We need the beam that joins the two side rails of a mobile patient lift's base and carries its upright. Take the beam's middle as datum. A 20 mm plate is welded over each end, with its inner face 315 mm out. Four M8 threads run right through each plate into the beam, for the side rail's bolts. The upright's foot rests on the top face, 121 mm above the floor. It stands between two 5 mm plates, 40.8 mm apart, which are welded to the beam's top and back. A third plate, 51 mm wide, is welded to the front, and a gusset stands on the top beside each of the two.

The patient hangs well forward of the beam. That sends about 610 N m of twist to each end, and about 1.8 kN presses down in the middle. Twist matters as much as strength, because it lets the patient sway far above. Leave at least 50 mm of floor clearance. The base is wiped down daily. 100 a year.

Twist governs here, so I want a closed section; an open channel of the same weight would wind up. I take 60 x 60 x 4 box section in S355, sawn square to 630 mm so that it fills the space between the end plates.

The shear stress is 610,000 / (2 × 56 × 56 × 4) = 24 MPa. Each half twists by about 0.2°, which moves a point 1.5 m up by roughly 5 mm. Bending from the load in the middle adds only some 20 MPa. The underside stays 61 mm above the floor.

The flat top and back give the upright's plates straight seams. The threads in the end plates let hot air out during welding, but they have to be plugged for the coat, so two 9 mm holes in the bottom wall, 195 mm either side of the middle, vent the tube in the oven. They are drilled in a jig, and the beam is powder-coated after welding.

These two holes stay open. In the top wall they would let in water from the daily wiping, which couldn't drain and would rust the tube from inside. In the bottom wall they drain the tube too.

The model, in CadQuery:

```python
"""Cross member. The origin is the beam's middle; z runs along the beam and y points up, so BACK, the way the holes are drilled, is up."""

import cadquery as cq

SIDES = (-1, 1)

TRACK = 700
LEG_W = 30
CROSS_H, END_PLATE_T, CROSS_HOLE_X = 60, 20, 195
CROSS_HALF = (TRACK - LEG_W) / 2 - END_PLATE_T
CROSS_WALL, CROSS_R = 4, 6
CROSS_HOLE_D = 9

bore_w = CROSS_H - 2 * CROSS_WALL
bore = cq.Workplane("XY").box(bore_w, bore_w, 2 * CROSS_HALF).edges("|Z").fillet(CROSS_R - CROSS_WALL)
tube = cq.Workplane("XY").box(CROSS_H, CROSS_H, 2 * CROSS_HALF).edges("|Z").fillet(CROSS_R).cut(bore)

# in the bottom wall, they vent the tube and drain it
holes = (
    cq.Workplane("XZ", origin=(0, -CROSS_H / 2, 0))
    .pushPoints([(0, s * CROSS_HOLE_X) for s in SIDES])
    .circle(CROSS_HOLE_D / 2)
    .extrude(-(CROSS_WALL + 1))
)

result = tube.cut(holes)
```
